The moving blade of a hand shear for 1.5 mm mild steel has a convex cutting edge of 1,308 mm radius over 44°. It sits in a 5 mm deep recess of a swinging arm, against a shoulder of 1,272 mm radius, on eight M10 threads at 1,290 mm radius, 5.66° apart and centred. The recess is closed at both ends, about 1.6 mm beyond the blade's, and its inside corners there have a 4 mm radius. At both ends its shearing face must lie 9.6 mm above the recess's floor, and nothing may stand beyond that face. The straight fixed blade is skewed toward the arm, so the arm bends aside like a cantilever, by 3.15 mm at the far end, and the edges must touch only where they cross. The cut brings up to 1,900 N against the edge and 380 N sideways. The blade is reground by its users; yearly need 1,000.

A cantilever bent 3.15 mm at its end has moved only 5/16 of that, 1.0 mm, at half length, where a straight line would be at 1.6 mm. A flat blade would therefore foul the fixed one in the middle. I hollow the shearing face by 0.6 mm along its length: 9.6 mm thick at the ends, 9.0 in the middle.

The blade is D2, laser-cut from plate as a 36 mm wide arc, so its back rests on the arm's shoulder and the thrust bypasses the screws. The edge is turned to an 80° wedge, which falls back 1.7 mm over the thickness and leaves only the edge in contact. The hollow is milled, then the blade is hardened to about 58 HRC and ground.

Eight 11 mm holes have 90° countersinks, 23 mm across at the face. They follow the hollow, so every M10 head lies 0.3 mm under it. The two back corners are rounded to 3 mm.

The model, in OpenSCAD:

```openscad
// Upper blade. An arc about the origin, bevelled behind the edge; the face that shears is on top.

$fn = 96;
ARC_FN = 1440;
eps = 0.01;

M10_CLEAR = 11;
M10_SINK = 23;
BLADE_SCREWS = 8;
HOLLOW = 0.6;
EDGE_R = 1308;
UPPER_W = 36;
UPPER_SPAN = 44;
UPPER_PITCH = 5.66;
UPPER_CORNER = 3;
UPPER_T = 9.6;
UPPER_WEDGE = 80;
SEAT_R = EDGE_R - UPPER_W;
SCREW_R = EDGE_R - UPPER_W / 2;
CHORD = 2 * EDGE_R * sin(UPPER_SPAN / 2);
UPPER_AS = [for (i = [0 : BLADE_SCREWS - 1]) UPPER_PITCH * (i - (BLADE_SCREWS - 1) / 2)];

// The upper blade's thickness, at y from its middle.
function face_at(y) = UPPER_T - HOLLOW * (1 - pow(2 * y / CHORD, 2));

function bevel_at(z) = EDGE_R - (UPPER_T - z) / tan(UPPER_WEDGE);

SEATS = [for (a = UPPER_AS) [SCREW_R * cos(a), SCREW_R * sin(a), face_at(SCREW_R * sin(a))]];

module blank() {
    rotate(-UPPER_SPAN / 2)
        rotate_extrude(angle = UPPER_SPAN, $fn = ARC_FN)
            polygon([
                [SEAT_R, 0],
                [bevel_at(0), 0],
                [bevel_at(UPPER_T + 1), UPPER_T + 1],
                [SEAT_R, UPPER_T + 1]
            ]);
}

// Rounds the corner between the seat and the end of the arc.
module corner_cut() {
    x = sqrt(pow(SEAT_R + UPPER_CORNER, 2) - pow(UPPER_CORNER, 2));
    rotate(UPPER_SPAN / 2)
        translate([0, 0, -1])
            linear_extrude(UPPER_T + 3)
                difference() {
                    translate([SEAT_R - 1, -UPPER_CORNER])
                        square([x - SEAT_R + 1, UPPER_CORNER + 1]);
                    translate([x, -UPPER_CORNER])
                        circle(UPPER_CORNER);
                }
}

module hollow() {
    rotate([90, 0, 90])
        linear_extrude(2 * EDGE_R)
            polygon([for (i = [-32 : 32]) let (y = CHORD * i / 32) [y, face_at(y)]]);
}

// Countersunk screw hole, with its seat's face at z = 0.
module screw_hole() {
    r = M10_CLEAR / 2;
    sink_r = M10_SINK / 2;
    rotate_extrude()
        polygon([
            [0, -UPPER_T - eps],
            [r, -UPPER_T - eps],
            [r, r - sink_r],
            [sink_r + 1, 1],
            [0, 1]
        ]);
}

difference() {
    blank();
    for (side = [0, 1])
        mirror([0, side, 0])
            corner_cut();
    hollow();
    for (p = SEATS)
        translate(p)
            screw_hole();
}
```
